Two pins, 326 mm apart on the robot half of a tool changer, guide the tool half into place and then take a twist of 7,500 Nm, which is 7,500 / 0.326 = 23 kN sideways on each. Measured from the coupling face, each pin is seated in a 25 H7 bore, 37 mm deep with a 1 mm chamfer, in the aluminium robot plate, with an 8.6 mm hole through its floor for an M8 x 30 screw whose head seats 51.5 mm from the coupling face, and on the other side enters a hardened bush that begins at 0.5 mm and ends at 19.5 mm, with a finished bore of 29.99 mm, a 33 mm mouth and free depth to 60 mm behind it; one of the two bushes is 1 mm longer toward the other pin. The halves arrive up to 1.5 mm off, the pin must find its bush before lugs 44.8 mm high reach their slots, play may be 0.05 mm, and 600 replaceable pins are needed a year.

A pin that slides into a hard bush at every tool change needs a hard skin, and one that takes 23 kN sideways needs a tough core. I turn it from 16MnCr5, case harden it with the shank left soft, grind it and nickel plate it.

The land is 29.93 mm across, or 29.94 mm plated, which leaves the 0.05 mm of play. It runs 16 mm from the coupling face, then tapers to a rounded 25.5 mm tip that catches more than 3.5 mm of side error. Standing 51 mm out of the plate, the pin enters its bush almost 6 mm before the lugs reach their slots.

A 24.4 mm neck gives the grinding wheel its run-out and is the weakest section. With a 12 mm lever it sees 23,000 × 12 / 1,426 mm³ = 194 MPa. The shank ends at 36 mm, 1 mm short of the bore's floor, so the land's shoulder seats on the plate. An M8 screw from behind pulls it there and lets a worn pin be changed.

The model, in CadQuery:

```python
"""Alignment pin."""

import cadquery as cq

THREAD = {4: (0.7, 3.3), 5: (0.8, 4.2), 6: (1, 5), 8: (1.25, 6.8), 10: (1.5, 8.5)}
RUN_OUT = 3  # pitches drilled beyond a thread
FIT = 0.04
EDGE, ROOT = 0.5, 1  # broken edges; inside corners of hardened pieces
PIN_D, PIN_LAND, PIN_L, PIN_TIP, PIN_ROUND = 30, 16, 51, 25.5, 4
PIN_SHANK = 25
PIN_SHANK_L = 36
PIN_NECK = 24.4
PIN_NECK_L = 3
PIN_M = 8
PIN_TAP = 18
PIN_PLAY = 0.07

land, shank = PIN_D - PIN_PLAY, PIN_SHANK - FIT / 2
pitch, core = THREAD[PIN_M]

pin = (
    cq.Workplane("XZ")
    .polyline([
        (0, -PIN_L), (PIN_TIP / 2, -PIN_L), (land / 2, -PIN_LAND), (land / 2, 0),
        (PIN_NECK / 2, 0), (PIN_NECK / 2, PIN_NECK_L - ROOT), (shank / 2, PIN_NECK_L),  # run-out for the grinding wheel
        (shank / 2, PIN_SHANK_L), (0, PIN_SHANK_L),
    ])
    .close()
    .revolve(360, (0, 0, 0), (0, 1, 0))
)
pin = (
    pin.edges("%CIRCLE")
    .filter(lambda e: abs(e.Center().z) < 0.01 and abs(2 * e.radius() - PIN_NECK) < 0.01)
    .fillet(ROOT)
)
pin = pin.faces("<Z").edges().fillet(PIN_ROUND)
pin = pin.faces(">Z").edges().chamfer(EDGE)

result = (
    pin.faces(">Z")
    .workplane(origin=(0, 0, PIN_SHANK_L))
    .cboreHole(core, PIN_M, PIN_TAP, PIN_TAP + RUN_OUT * pitch)
)
```
